This part keeps a glue valve at up to 200 °C and feeds it with glue at up to 5.9 MPa and with air at 0.6 MPa. The valve bolts to its right face. Take the glue port there as datum: the valve's face runs 15 to each side, from 10 below to 34 above, its screws are M3 at 10 to each side and 7 above, and its air port is 28 above. A hose fitting, M14x1.5 with a screen, enters 40 mm to the left in line with the glue port. An insulated clamp, 28 x 40, holds the block from above, 62 over the datum and centred 26 left of the face; an air pipe, M8x1, enters there 6.5 from the face. It houses a 150 W heater 9.5 x 25, a sensor 4 x 25, a cut-out 6 x 20 and an earth screw, with wires through a G1/8 gland. A 1 mm steel cover shuts the front over the wires, held by one M3 screw 24 above the datum and 12 from the valve's face. 400 a year.

Heat has to spread evenly from one small heater, so I mill a solid block of 6061, 40 x 40 x 74, and anodise it. All passages are straight drillings.

Glue crosses low down: a 12.5 mm bore 30 deep takes the fitting and its screen, then 4.2 mm leads to the valve. At the M14 thread 5 mm of metal remains below, which is thick for a radius of 7, so the stress peaks at the thread with 5.9 x (12² + 7²) / (12² - 7²) = 12 MPa. At 200 °C 6061-T6 yields at about 100 MPa, so the wall holds. Air comes down from the top and turns out 28 mm higher.

A pocket in the front, 17 x 46 and 12 deep, gathers all wires. Heater, sensor and cut-out slide into holes in its floor and can be changed from the front. The heater lies 40 above the glue passage and the sensor 17 above it, between the two, so it reads what the glue gets rather than the heater's own skin. The earth thread is masked from the anodising, which would insulate it. Two M4 threads on top take the clamp.

The part in CadQuery (millimetres):

```python
"""Heater block. Glue crosses it low down and air high up.

The origin is the middle of the block's underside, so the brief's datum, the glue port, lies at (20, 0, 12).
Heights among the constants count from a level 196 below the underside; HEATER_X, PIPE_X and CLAMP_X count from the valve's needle, 15 to the right of the block.
"""

import math
import cadquery as cq

UP = (0, 0, 1)
RIGHT = (1, 0, 0)
LEFT = (-1, 0, 0)
FRONT = (0, -1, 0)


def grid(across, along):
    return [(a, b) for a in across for b in along]


def pair(pitch, middle=0):
    return (middle - pitch / 2, middle + pitch / 2)


PITCH = {3: 0.5, 4: 0.7, 5: 0.8, 6: 1, 8: 1.25, 10: 1.5, 12: 1.75}
TAP_DRILL = {3: 2.5, 4: 3.3, 5: 4.2, 6: 5, 8: 6.8, 10: 8.5, 12: 10.2}
G18 = (9.73, 0.907)
PORT = (14, 1.5)
MODULE_SIDE_SCREWS = grid(pair(20), (215,))
GLUE_Z = 208
AIR_Z = 236
HEATER_BLOCK, HEATER_Z, HEATER_X = (40, 40, 74), 196, -35
WIRE_POCKET = (17, 46, 4)
WIRE_POCKET_DEEP = 12
WIRE_POCKET_AT = (-8.5, 243)
CONDUIT_AT = (6, 234)
COVER_SCREW_AT = (8, 232)
VALVE_HEATER_AT, VALVE_SENSOR_AT, CUT_OUT_AT, HEAD_EARTH_AT = (WIRE_POCKET_AT[0], 248), (-13.5, 225), (-4.5, 225), (-12.5, 260)
VALVE_HEATER_L = 25
CUT_OUT_D = 6
CUT_OUT_L = 20
PIPE_X = -21.5
PIPE_THREAD = (8, 1)
CLAMP_X = -41
CLAMP_SCREWS = [(-10, 8), (10, -8)]
HEATER_D = 9.5
SENSOR_D = 4


def on_x(points, x):
    return [(x, a, b) for a, b in points]


def on_y(points, y):
    return [(a, y, b) for a, b in points]


def on_z(points, z=0):
    return [(a, b, z) for a, b in points]


def shifted(points, a=0, b=0):
    return [(p + a, q + b) for p, q in points]


def holes(points, out, *steps, point=False):
    """Holes in a face that looks along out, by steps of (diameter, depth); point: they end in the drill's cone."""
    profile, z = [(0, 0)], 0
    for d, depth in steps:
        profile += [(d / 2, z), (d / 2, -depth)]
        z = -depth
    profile.append((0, z - point * d / 2 / math.tan(math.radians(59))))
    shape = cq.Workplane("XZ").polyline(profile).close().revolve(360, (0, 0), (0, 1)).val()
    places = [cq.Plane(origin=p, normal=out).location for p in points]
    return cq.Workplane(obj=cq.Compound.makeCompound([shape.moved(place) for place in places]))


def tap_drill(thread):
    return TAP_DRILL.get(thread) or round(thread[0] - thread[1], 1)


def tapped(points, out, thread, depth):
    """Blind tapped holes of a coarse size, drilled two pitches deeper."""
    return holes(points, out, (thread, depth), (tap_drill(thread), depth + 2 * PITCH[thread]), point=True)


width, deep, high = HEATER_BLOCK
x, floor = WIRE_POCKET_AT[0], WIRE_POCKET_DEEP - deep / 2
heater, sensor, cut_out, earth = on_y(shifted([VALVE_HEATER_AT, VALVE_SENSOR_AT, CUT_OUT_AT, HEAD_EARTH_AT], 0, -HEATER_Z), floor)

wire_pocket = (
    cq.Workplane("XZ", origin=(x, -deep / 2, WIRE_POCKET_AT[1] - HEATER_Z))
    .rect(WIRE_POCKET[0], WIRE_POCKET[1])
    .extrude(-WIRE_POCKET_DEEP)
    .edges("|Y")
    .fillet(WIRE_POCKET[2])
)

result = (
    cq.Workplane("XY")
    .box(width, deep, high, centered=(True, True, False))
    .cut(wire_pocket)
    .cut(holes([heater], FRONT, (HEATER_D + 0.1, VALVE_HEATER_L)))
    .cut(holes([sensor], FRONT, (SENSOR_D + 0.1, VALVE_HEATER_L)))
    .cut(holes([cut_out], FRONT, (CUT_OUT_D + 0.1, CUT_OUT_L)))
    .cut(tapped([earth], FRONT, 3, 7))  # masked from the anodising, with the lug's seat
    .cut(holes([(x, floor, CONDUIT_AT[1] - HEATER_Z)], FRONT, (6.5, CONDUIT_AT[0] - floor + 4), point=True))
    .cut(holes([(-width / 2, CONDUIT_AT[0], CONDUIT_AT[1] - HEATER_Z)], LEFT, (G18[0], 7), (tap_drill(G18), 13)))
    .cut(holes([(-width / 2, 0, GLUE_Z - HEATER_Z)], LEFT, (PORT[0], 11), (tap_drill(PORT), 30), (4.2, width)))
    .cut(holes([(PIPE_X - HEATER_X, 0, high)], UP, (PIPE_THREAD[0], 10), (tap_drill(PIPE_THREAD), 12), (4.2, HEATER_Z + high - AIR_Z + 2), point=True))
    .cut(holes([(width / 2, 0, AIR_Z - HEATER_Z)], RIGHT, (2.6, width / 2 + HEATER_X - PIPE_X)))
    .cut(tapped(on_x(shifted(MODULE_SIDE_SCREWS, 0, -HEATER_Z), width / 2), RIGHT, 3, 7))
    .cut(tapped(on_z(shifted(CLAMP_SCREWS, CLAMP_X - HEATER_X), high), UP, 4, 9))
    .cut(tapped([(COVER_SCREW_AT[0], -deep / 2, COVER_SCREW_AT[1] - HEATER_Z)], FRONT, 3, 6))
)
```
